An electrical connector on an excavator attachment needs a place to sit, where the driver can reach it from outside.

- Connector: M16 panel thread, 15 mm long, with a 20 mm flange in front and a 3 mm nut, 19 mm across flats, behind
- Datum: the connector's centre. It lies 14 mm outside the outer face of a 15 mm steel cheek and 17 mm above the cheek's top edge, and the connector points along the cheek
- The cheek's outer face is free below that edge
- A cylinder swings past outside. From 30 mm below the datum upward it stays 33 mm off that face; further down it comes closer
- Load: the cable's weight and a hand on the plug; now and then a snagged cable
- Mud, salt and pressure washing
- 250 a year

This is a small bracket with one hole, so I cut it by laser from 4 mm S355 and weld it on edge to the cheek's outer face. Four millimetres suits the weld and still leaves 8 mm of the connector's thread beyond the nut.

The tab is 28 mm wide, which puts the hole in its middle and leaves 4 mm round the 20 mm flange and 5 mm to the cylinder. It is 44 mm high and reaches 30 mm below the connector's centre. The lowest 13 mm therefore lie against the cheek and give the weld its length. The corner at the weld's lower end stays square, so the edge is straight there; the other three are rounded to 8 mm, as hoses and hands pass them. The hole is 16.2 mm, a plain clearance for the thread.

CAD program (FreeCAD, mm):

```python
"""Socket tab.

The origin is the square corner at the weld's lower end. x runs outward from the cheek, y up and z along the cheek; the connector's centre lies at (14, 30), with its flange on z = 0.
"""

import FreeCAD as App
import Part
from FreeCAD import Vector

TAB = (28, 44, 4)
SOCKET_Z = 30
SOCKET_THREAD = 16

width, height, t = TAB
tab = Part.makeBox(width, height, t)
corners = [
    e for e in tab.Edges
    if abs(e.CenterOfMass.z - t / 2) < 1e-6 and e.CenterOfMass.x + e.CenterOfMass.y > 1
]
tab = tab.makeFillet(8, corners)
tab = tab.cut(Part.makeCylinder(SOCKET_THREAD / 2 + 0.1, t + 2, Vector(width / 2, SOCKET_Z, -1)))

result = tab
Part.show(result)
```
